- Job: the rear cross-member of a stretching machine's frame. It spreads the load to two feet and keeps the machine from going over backwards.
- Datum: the middle of the cross-member, 85 mm above the floor.
- A level steel beam, 70 wide and 40 high, is welded on from the front, its centre 6 mm below the datum.
- Two levelling feet stand 266 mm to each side and 89 mm behind the datum. Each screws into a steel boss of 22 mm diameter, which reaches from 46.5 to 71.5 mm above the floor.
- A rating plate faces the rear, 22 degrees above level, on two M5 rivet nuts (7 mm holes) 95 mm apart.
- Bought plugs close any open ends; their skirts go in 11 mm.
- A therapist stands behind: within 100 mm of the middle, nothing may reach more than 50 mm back.
- Load: 1,335 N from the beam, all of it on these two feet, 75,000 times.
- Indoors, wiped with disinfectant. 2,000 a year.

The feet must stand 89 mm behind a middle that stays forward, so this is one round tube with both ends swept back 40 degrees. Draw bending makes it with a single radius of 150 mm, about 2.6 diameters. That leaves 211 mm of straight tube in the middle for beam and rating plate.

Bending at the beam is 668 N × 231 mm / 5.59 cm³ = 28 MPa, which a thinner tube would bear. The feet's offset also twists the tube with 119 N m, and that enters through the wall at the beam's seam, where the wall flexes. Hence 57 x 2.5 mm in S355; the seam's fatigue life still has to be tested.

The 22.25 mm boss holes are jig drilled in the straight ends, clear of the bends. Their edges stop 11.9 mm short of the tube's end, so the plugs' skirts just miss the bosses. Powder coat follows welding, with the rivet nut holes plugged.

The model, in CadQuery:

```python
"""Rear stabiliser."""

import math

import cadquery as cq

STAB_D = 57
STAB_CORNER, STAB_SWEEP, STAB_R, STAB_END = 160, 40, 150, 162
REAR_FOOT = 139
REAR_WALL = 2.5
BOSS_SEAT = 22.25
TAG_PITCH = 95
TAG_UP = 22
INSERT_D = 7


def arm_point(side, out):
    a = math.radians(STAB_SWEEP)
    return (side * (STAB_CORNER + out * math.cos(a)), -out * math.sin(a))


def stabiliser_line():
    bend = STAB_R * math.tan(math.radians(STAB_SWEEP / 2))
    return (
        cq.Workplane("XY")
        .moveTo(*arm_point(-1, STAB_END))
        .lineTo(*arm_point(-1, bend))
        .tangentArcPoint((-STAB_CORNER + bend, 0), relative=False)
        .lineTo(STAB_CORNER - bend, 0)
        .tangentArcPoint(arm_point(1, bend), relative=False)
        .lineTo(*arm_point(1, STAB_END))
    )


def stabiliser(foot, wall):
    a = math.radians(STAB_SWEEP)
    end = cq.Plane(
        origin=(*arm_point(-1, STAB_END), 0),
        xDir=(0, 0, 1),
        normal=(math.cos(a), math.sin(a), 0),
    )
    tube = (
        cq.Workplane(end)
        .circle(STAB_D / 2)
        .circle(STAB_D / 2 - wall)
        .sweep(stabiliser_line())
    )
    seats = (
        cq.Workplane("XY", origin=(0, 0, -STAB_D / 2))
        .pushPoints([arm_point(side, foot) for side in (-1, 1)])
        .circle(BOSS_SEAT / 2)
        .extrude(4 * wall)
    )
    return tube.cut(seats)


tag_holes = (
    cq.Workplane("XY", origin=(0, 0, STAB_D / 2))
    .pushPoints([(-TAG_PITCH / 2, 0), (TAG_PITCH / 2, 0)])
    .circle(INSERT_D / 2)
    .extrude(-2 * REAR_WALL)
    .rotate((0, 0, 0), (1, 0, 0), 90 - TAG_UP)
)

result = stabiliser(REAR_FOOT, REAR_WALL).cut(tag_holes)
```
